Every main pivot of a palletizing robot's linkage has the same bearing housing, which becomes part of a hollow arm.

Measured from the middle of the joint:
- Two taper roller bearings, 40 x 68 x 19, with their outer faces at ±44 mm. The cups need a shoulder behind them and may not creep.
- A 50 x 68 x 8 lip seal outside each bearing.
- The arm is mild steel with 5 mm walls, 96 or 100 mm wide over its outsides and at least 100 mm deep at the pivot.
- The parts beside it begin at ±54 mm and must not rub.
- Radial load up to 31 kN, at the lift drive's peak.
- The room between the bearings is filled with grease.
- Abrasive dust outside.

With six in each robot, 360 are needed a year.

I make this a ring turned from thick S235 tube, because it is welded into the arm's walls and must weld as they do. It is 106 mm long, which leaves 1 mm to its neighbours on each side and lets it stand proud of both arm widths, so there is an edge to weld to all round.

Each end has a 68 mm seat, 28 mm deep: 19 for the bearing, 8 for the seal and 1 between them. The seat is 0.035 mm under size, so cup and seal are pressed in. Between the seats the bore is 60 mm, which gives the cups a 4 mm shoulder and leaves room for grease.

An outside diameter of 82 mm keeps 7 mm of wall round the seats. With a 3 mm deep weld in each arm wall, 31 kN is about 20 MPa on the welds. Welding pulls the ring out of round, so the seats are bored to size only afterwards.

CAD program (build123d, mm):

```python
"""Hub. stock is left on the seats' diameter until the hub is welded in."""

from build123d import *

LEAD_IN = 0.5
PRESS = 0.035
HUB_D = 82
HUB_HALF = 53
HUB_BORE = 60
TAPER_BEARING = (40, 68, 19)
TAPER_OUT = 44


def lathe_section(points):
    """A half section from (diameter, z); a third number chamfers that corner."""
    out = []
    for k, (d, z, *c) in enumerate(points):
        p = Vector(d / 2, 0, z)
        ways = [(Vector(q[0] / 2, 0, q[1]) - p).normalized() for q in (points[k - 1], points[(k + 1) % len(points)])]
        out += [p + way * c[0] for way in ways] if c else [p]
    return Face(Wire.make_polygon(out))


stock = 0

seat_d, floor = TAPER_BEARING[1] - PRESS - stock, TAPER_OUT - TAPER_BEARING[2]
half = [(HUB_BORE, floor), (seat_d, floor), (seat_d, HUB_HALF, 1 + stock / 2), (HUB_D, HUB_HALF, LEAD_IN)]
with BuildPart() as part:
    revolve(lathe_section(half + [(d, -z, *c) for d, z, *c in half[::-1]]), Axis.Z)

result = part.part
```
